- Carries a 6 kg battery pack in one hand and folds away when the pack is in its bay.
- Pull: 250 N in the handle's own plane, spread over four fingers, 90 mm across.
- Datum: middle of the hinge axis; x outward from the case, y along the axis.
- Bearings: 8 mm slots in walls from y ±59.7 to ±62.5. They are open on top until a cover shuts them. Inboard there is room to y ±54.5.
- Leg notches: y ±62.5 to ±79.5. Their back wall is 7.5 mm behind the axis and leans 1.5°.
- The case's nose stands 11 mm in front of the axis between the bearings.
- Travel: from a droop of about 14° below level to just past upright. It must stop by itself when down. Upright, it may rise 60 mm above the axis and must clear a ledge 33 mm above it.
- Outdoors, rain; 30,000 a year.

The pull decides the material. With 250 N over the fingers and bearings 122 mm apart, the grip sees about 5,000 N·mm. At a finger trough the section is 9 × 13 mm less its pockets, and the stress about 36 MPa, which PC-ABS V0 takes with its yield near 55 MPa.

It is injection moulded and parted through the pins. Pockets from both faces leave a 3 mm web, 1.8 mm outer flange and 1.6 mm ribs, so most of the plastic is too thin to sink. The inner flange is 1.8 mm at the troughs but 4.8 mm along the legs, and may sink a little there.

The pins point inward and are 7.6 mm across, for 0.4 mm of play in the slots. A 10 mm head inside each bearing wall and an 11 mm collar outside keep the legs from spreading or closing.

A heel under each leg has its face angled to lie flat on the leaning back wall at 14° of droop. The reach of 51.5 mm leaves 26 to 28 mm between the finger ridges and the nose, and stays under the height limit when upright.

CAD program (CadQuery, mm):

```python
"""Handle, drawn level. The grip lies toward -x: x points into the case here, opposite to the brief's."""

import math

import cadquery as cq

DRAFT = 1
OUTER_DRAFT = 1.5
NOTCH_IN = 62.5
BAY = 54.5
RIB = 1.6
PIN_D = 7.6
DROOP = 14
REACH, GRIP_W, GRIP_T, LEG_Y, BOW_R, KNEE_R = 51.5, 12, 13, 78, 400, 27
FINGER, SCALLOP_R, TROUGH_W, POCKET_PITCH, POCKET_W, FLANGE, WEB = 21, 21, 9, 11.3, 5.4, 1.8, 3
HEEL, HEEL_H = (12.7, 9.6), 5.5


def bow(inset, shrink=0):
    """The handle's outline, moved inward by inset; the pins lie on the y axis.

    shrink then offsets it further inward, with all arcs concentric.
    """
    x, y = inset - REACH, LEG_Y - inset
    crown = y ** 2 / (2 * BOW_R)
    radius = (y ** 2 + crown ** 2) / (2 * crown)
    side, end = y - shrink, GRIP_T / 2 - shrink
    corner = x + radius - math.sqrt((radius - shrink) ** 2 - side ** 2)
    outline = (
        cq.Workplane("XY")
        .moveTo(corner, side)
        .lineTo(end, side)
        .lineTo(end, -side)
        .lineTo(corner, -side)
        .threePointArc((x + shrink, 0), (corner, side))
        .close()
    )
    return outline.val().fillet2D(KNEE_R - inset - shrink, outline.vertices("<X").vals())


def grip(shrink):
    """The grip's section, with all its sides moved into the material by shrink."""
    return (
        cq.Sketch()
        .face(bow(0, shrink))
        .face(bow(GRIP_W, -shrink), mode="s")
        .push([(SCALLOP_R + TROUGH_W - REACH + k * k / 2, k * FINGER) for k in (-1.5, -0.5, 0.5, 1.5)])
        .circle(SCALLOP_R + shrink, mode="s")  # finger scallops
        .reset()
        .vertices(cq.selectors.BoxSelector((-REACH, -2.4 * FINGER, -1), (0, 2.4 * FINGER, 1)))
        .fillet(5 - shrink)
        .reset()
    )


spine = cq.Wire.assembleEdges(
    cq.Workplane(obj=bow(FLANGE + POCKET_W / 2)).edges("not >X").vals()
)
stations = [0.5 + k * POCKET_PITCH / spine.Length() for k in range(-8, 9)]
hub = LEG_Y - GRIP_W / 2

# upper half of the grip, drafted from the parting plane
top_grip = grip(GRIP_T / 2 * math.tan(math.radians(DRAFT)))
handle = (
    cq.Workplane("XY")
    .placeSketch(grip(0), top_grip.moved(cq.Location((0, 0, GRIP_T / 2))))
    .loft(ruled=True)
)
handle = handle.faces(">Z").edges("not >X").fillet(1)

# ribbed pockets
pockets = (
    cq.Sketch()
    .face(bow(FLANGE))
    .face(bow(FLANGE + POCKET_W), mode="s")
    .rect(GRIP_T + 2, 2 * LEG_Y, mode="s")
    .push([cq.Location(cq.Plane(spine.positionAt(t), spine.tangentAt(t), (0, 0, 1))) for t in stations])
    .rect(RIB, GRIP_W, mode="s")
    .reset()
)
handle = handle.cut(
    cq.Workplane("XY", origin=(0, 0, GRIP_T / 2))
    .placeSketch(pockets)
    .extrude((WEB - GRIP_T) / 2, taper=DRAFT)
)
handle = handle.union(handle.mirror("XY"))

# the hubs are round above
handle = handle.cut(
    cq.Workplane("XZ")
    .rect(GRIP_T, GRIP_T, centered=False)
    .extrude(LEG_Y + 1, both=True)
    .cut(cq.Workplane("XZ").circle(GRIP_T / 2 - 0.2).extrude(LEG_Y + 1, both=True))
)

# heels: flat on the wall, they stop the droop
handle = handle.union(
    cq.Workplane("XY", origin=(0, 0, -GRIP_T / 2))
    .pushPoints([(0, -hub), (0, hub)])
    .rect(*HEEL)
    .extrude(-HEEL_H, taper=DROOP - OUTER_DRAFT)
)

# pins with a collar and a head
tip, neck, collar, root = BAY + 0.8, BAY + 4.7, NOTCH_IN + 0.3, LEG_Y - GRIP_W + 1
pin = (
    cq.Workplane("XY")
    .polyline([(0, tip), (5, tip + 0.2), (5, neck - 0.1), (PIN_D / 2, neck), (PIN_D / 2, collar), (5.5, collar + 0.1),
               (5.5, root), (0, root)])
    .close()
    .revolve(360, (0, 0, 0), (0, 1, 0))
)
handle = handle.union(pin).union(pin.mirror("XZ"))

# coring
for x, length, start, end, top in ((-0.5, 7, hub - 2.5, hub + 2.5, 3), (0, 3, tip + 1.7, root, 1.3)):
    core = cq.Sketch().rect(length, end - start).vertices().fillet(0.8).reset()
    handle = handle.cut(
        cq.Workplane("XY", origin=(0, 0, -GRIP_T / 2 - HEEL_H))
        .pushPoints([(x, -(start + end) / 2), (x, (start + end) / 2)])
        .placeSketch(core)
        .extrude(GRIP_T / 2 + HEEL_H + top, taper=DRAFT)
    )

result = handle
```
